- Housing of a robot's turning tool flange, at the very end of the arm.
- Datum: joint plane to the part behind it, on the tool axis; lengths forward.
- Crossed roller bearing 60 x 90 x 13, from 40 to 53 mm.
- Gear on the flange: 82 mm across the tips, from 13 to 25 mm.
- Its pinion: 22 mm across, from 12 to 26 mm, 50 mm off the axis, entering through the joint plane.
- Rear shaft seal 55 x 68 x 7, from 3 to 10 mm.
- A seal ring with a 90 mm spigot closes the front, at 59 mm, and clamps the bearing.
- Joint to the part behind: four M6 x 35 screws from the front, two of them 60 mm from the axis toward the pinion and 23 to either side, two at 51 and 39; two 4 mm dowels at 40 and 42.
- Oil plug M10 x 1 in the rear face, 42 mm off the axis, opposite the pinion.
- Peak loads: 110 Nm of tilt, 40 Nm of torque.
- Oil inside, welding spatter outside. 1,500 a year.

Bearing, gear and seal all have to share one axis. The bores therefore step down from the front: 90 mm for the bearing, 84 for the gear, 68 for the rear seal, and 58 behind it. They are all cut in one set-up, and the seal goes in from the front against the last lip.

A356 keeps the end of the arm light. The casting has a cored bore, so little is left to cut, and only its two ends are milled.

The body is 114 mm across, about 11.5 mm thick round the bearing. Six long M4 screws pass through that wall from the rear to the seal ring, which leaves the ring's front free of screw heads. For the pinion, a pocket of 24 mm is bored 29 mm deep from the joint plane and breaks into the gear room; a rounded boss covers it outside.

CAD program (CadQuery, mm):

```python
"""Flange housing. x runs forward along the tool axis, and the joint plane lies at x = 122; the pinion is on the +y side."""

import math
import cadquery as cq

STOCK = 3  # on cast faces that are machined
LEAD = 0.5  # lead-in chamfer of seats and shafts
RING_LEAD = (1, 30)
DRILL_POINT = 140
CENTRE = (0, 0)


def ring(radius, count, first=0):
    """Spots on a circle."""
    angles = [math.radians(first + k * 360 / count) for k in range(count)]
    return [(radius * math.cos(a), radius * math.sin(a)) for a in angles]


def polar(radius, angle, about=CENTRE):
    a = math.radians(angle)
    return (about[0] + radius * math.cos(a), about[1] + radius * math.sin(a))


BEARING6 = (162, 175)
HEAD_PLUG = (-42, 0)
PINION6_END = 148
NECK_AT = (50, 0)
HEAD_REAR, HEAD_FRONT, HEAD_R = 122, 181, 57
SEAL6 = HEAD_REAR + 3
HEAD_SCREWS = [(60, -23), (60, 23), (51, -39), (51, 39)]  # M6
HEAD_SCREWS_LEVEL = HEAD_REAR + 26
HEAD_DOWELS = [(40, -42), (40, 42)]  # a round dowel and a diamond pin
RING6_COVER_SCREWS = ring(50.5, 6, 30)  # M4
RING6_COVER_SCREWS_LEVEL = HEAD_REAR + 5.5


def tangents(circles):
    """The straight runs of a belt round circles."""
    runs = []
    for (u0, v0, r0), (u1, v1, r1) in zip(circles, circles[1:] + circles[:1]):
        normal = math.atan2(v1 - v0, u1 - u0) - math.acos((r0 - r1) / math.hypot(u1 - u0, v1 - v0))
        runs.append((
            (u0 + r0 * math.cos(normal), v0 + r0 * math.sin(normal)),
            (u1 + r1 * math.cos(normal), v1 + r1 * math.sin(normal)),
            normal,
        ))
    return runs


def belt(level, circles, inset=0):
    """An outline round circles (u, v, r), anticlockwise."""
    circles = [(u, v, r - inset) for u, v, r in circles]
    runs = tangents(circles)
    outline = cq.Workplane("YZ", origin=(level, 0, 0)).moveTo(*runs[-1][1])
    for (u, v, r), before, after in zip(circles, runs[-1:] + runs, runs):
        sweep = (after[2] - before[2]) % math.tau
        middle = polar(r, math.degrees(before[2] + sweep / 2), (u, v))
        outline = outline.threePointArc(middle, after[0]).lineTo(*after[1])
    return outline.close().val()


def drafted(spot, start, r0, end, r1):
    """A round boss along x with draft."""
    return (
        cq.Workplane("YZ", origin=(start, *spot))
        .circle(r0)
        .workplane(offset=end - start)
        .circle(r1)
        .loft(ruled=True)
    )


def turned(profile, spot=CENTRE):
    """Revolves (level, radius) about an axis along x through a spot."""
    return cq.Workplane("XY", origin=(0, *spot)).polyline(profile).close().revolve(360, (0, 0), (1, 0))


def drill(spots, d, start, end):
    return cq.Workplane("YZ", origin=(start, 0, 0)).pushPoints(spots).circle(d / 2).extrude(end - start)


# the casting
parting = HEAD_REAR - STOCK
flange_top = HEAD_SCREWS_LEVEL + 2
flange = [(34, -39, 9), (51, -39, 9), (60, -23, 10), (60, 23, 10), (51, 39, 9), (34, 39, 9)]
flange_walls = [belt(parting, flange), belt(flange_top, flange, 0.6)]
head = drafted(CENTRE, parting, HEAD_R + 0.3, HEAD_FRONT + STOCK, HEAD_R - 0.8).union(
    cq.Workplane(obj=cq.Solid.makeLoft(flange_walls, True))
)
neck = drafted(NECK_AT, parting, 17.5, 160, 16.7).faces(">X").edges().fillet(5)


def where_neck_meets_head(edge):
    """The seam above the flange; the neck stands on the flange with a sharp corner."""
    middle = edge.positionAt(0.5)
    spot = cq.Vertex.makeVertex(*middle.toTuple())
    return middle.x > flange_top + 0.01 and all(body.val().distance(spot) < 1e-3 for body in (head, neck))


blank = head.union(neck).edges().filter(where_neck_meets_head).fillet(2)
for angle in (112, 248):  # lugs for the torch cable's holder
    lug = drafted(polar(HEAD_R - 1, angle), parting, 9, HEAD_REAR + 14, 8)
    blank = blank.union(lug.faces(">X").edges().fillet(4))

# milled rear and front faces
piece = blank.intersect(
    cq.Workplane("YZ", origin=(HEAD_REAR, 0, 0)).rect(200, 200).extrude(HEAD_FRONT - HEAD_REAR)
)

# seats of the seal and the bearing
ring_lead_depth = RING_LEAD[0] / math.tan(math.radians(RING_LEAD[1]))
piece = piece.cut(turned([
    (HEAD_REAR - 1, 0),
    (HEAD_REAR - 1, 29),
    (SEAL6, 29),
    (SEAL6, 34),
    (SEAL6 + 7 - LEAD, 34),
    (SEAL6 + 7, 34 + LEAD),
    (SEAL6 + 7, 42),
    (BEARING6[0], 42),
    (BEARING6[0], 45),
    (HEAD_FRONT - ring_lead_depth, 45),
    (HEAD_FRONT, 45 + RING_LEAD[0]),
    (HEAD_FRONT + 1, 45 + RING_LEAD[0]),
    (HEAD_FRONT + 1, 0),
]))

# room for the pinion
piece = piece.cut(drill([NECK_AT], 24, HEAD_REAR - 1, PINION6_END + 3))

# screw holes
piece = (
    piece
    .cut(drill(HEAD_SCREWS, 12, HEAD_SCREWS_LEVEL, HEAD_FRONT + 1))
    .cut(drill(HEAD_SCREWS, 6.6, HEAD_REAR - 1, HEAD_SCREWS_LEVEL + 1))
    .cut(drill(RING6_COVER_SCREWS, 8, HEAD_REAR - 1, RING6_COVER_SCREWS_LEVEL))
    .cut(drill(RING6_COVER_SCREWS, 4.5, HEAD_REAR - 1, HEAD_FRONT + 1))
)

# dowel holes, for half of a 4 x 12 dowel
point_slope = math.tan(math.radians(DRILL_POINT / 2))
for spot in HEAD_DOWELS:
    piece = piece.cut(turned([
        (HEAD_REAR - 1, 0),
        (HEAD_REAR - 1, 2),
        (HEAD_REAR + 7, 2),
        (HEAD_REAR + 7 + 2 / point_slope, 0),
    ], spot))

# tapped hole of the oil plug, M10 x 1
piece = piece.cut(turned([
    (HEAD_REAR - 1, 0),
    (HEAD_REAR - 1, 5),
    (HEAD_REAR + 11, 5),
    (HEAD_REAR + 11, 4.5),
    (HEAD_REAR + 13, 4.5),
    (HEAD_REAR + 13 + 4.5 / point_slope, 0),
], HEAD_PLUG))

result = piece
```
